Two hand-set air valves on a spray gun each need a removable mounting that guides the knob's shank and closes the port. That makes 60,000 a year.

Take the port's outer face as datum. The body has an M10 × 1 thread 11 mm deep, with a counterbore 10.5 mm wide and 2 mm deep for an O-ring, 8 × 1.5 mm. The knob's shank is 5.9 mm with a 4.5 × 1 mm O-ring in a groove 4.5 mm across, and below that an M5 × 0.8 thread. In three turns the shank's ring moves from 2.0 mm outside the face to 0.4 mm inside, and the 5.9 mm part then ends 2.1 mm inside. The knob's underside comes down to 6.6 mm outside.

On the inner end of the shank is a spindle whose 6.5 mm rim must come to a stop 8.5 mm inside the face when fully open. Dry air, 5 bar.

Everything here is coaxial, so the bush is turned from 14 mm hexagon brass and nickel plated. The hexagon stays on as a 4.5 mm head, 2.1 mm clear of the knob when the valve is shut.

Under the head an 8.1 mm groove holds the body O-ring in the counterbore at 20% squeeze, and the head closes metal to metal on the face. The M10 thread follows.

Inside, a 6 mm reamed bore runs 7 mm deep. It covers the shank's O-ring over the whole 2.4 mm of travel and squeezes it 25%; that friction also keeps the setting. A 6.8 mm countersink leads the ring in. Beyond the bore is about 5 mm of M5 thread. Air pushes the shank out with only 14 N (0.5 MPa on a 6 mm bore), so the thread is lightly loaded. The flat inner end at 8.5 mm is the stop for the spindle's rim.

CAD program (CadQuery, mm):

```python
"""Valve bush."""

from math import cos, radians, tan
import cadquery as cq

POINT = 118  # twist drill

M10, SPINDLE_THREAD = (10, 1), (5, 0.8)
O_SMALL = (8, 1.5)
GROOVE = 2  # width for 1.5 mm cords
BUSH_END = -8.5
TOP = 4.5
FLATS = 14

thread_r = M10[0] / 2
thread_edge = 0.7 * M10[1]
groove_r = (O_SMALL[0] + 0.1) / 2
head_r = FLATS * 1.16 / 2
head_edge = 0.09 * FLATS
head_rise = head_edge * tan(radians(30))

# turned piece, with its edges broken
body = (
    cq.Workplane("XZ")
    .polyline([
        (0, BUSH_END),
        (thread_r - thread_edge, BUSH_END),
        (thread_r, BUSH_END + thread_edge),
        (thread_r, -GROOVE - thread_edge),
        (thread_r - thread_edge, -GROOVE),
        (groove_r, -GROOVE),
        (groove_r, 0),
        (head_r - head_edge, 0),
        (head_r, head_rise),
        (head_r, TOP - head_rise),
        (head_r - head_edge, TOP),
        (0, TOP),
    ])
    .close()
    .revolve(360, (0, 0), (0, 1))
)

# hexagon flats
hexagon = (
    cq.Workplane("XY", origin=(0, 0, BUSH_END))
    .polygon(6, FLATS / cos(radians(30)))
    .extrude(TOP - BUSH_END)
)

# stepped hole: countersunk, reamed, drilled, then tapped right through
sunk_r, reamed_r, drilled_r, tapped_r = 6.8 / 2, 6 / 2, 5.85 / 2, SPINDLE_THREAD[0] / 2
reamed_end, drilled_end = TOP - 7, TOP - 7.5
bore = (
    cq.Workplane("XZ")
    .polyline([
        (0, TOP),
        (sunk_r, TOP),
        (reamed_r, TOP - (sunk_r - reamed_r)),
        (reamed_r, reamed_end),
        (drilled_r, reamed_end),
        (drilled_r, drilled_end),
        (tapped_r, drilled_end - (drilled_r - tapped_r) / tan(radians(POINT / 2))),
        (tapped_r, BUSH_END),
        (0, BUSH_END),
    ])
    .close()
    .revolve(360, (0, 0), (0, 1))
)

result = body.intersect(hexagon).cut(bore)
```
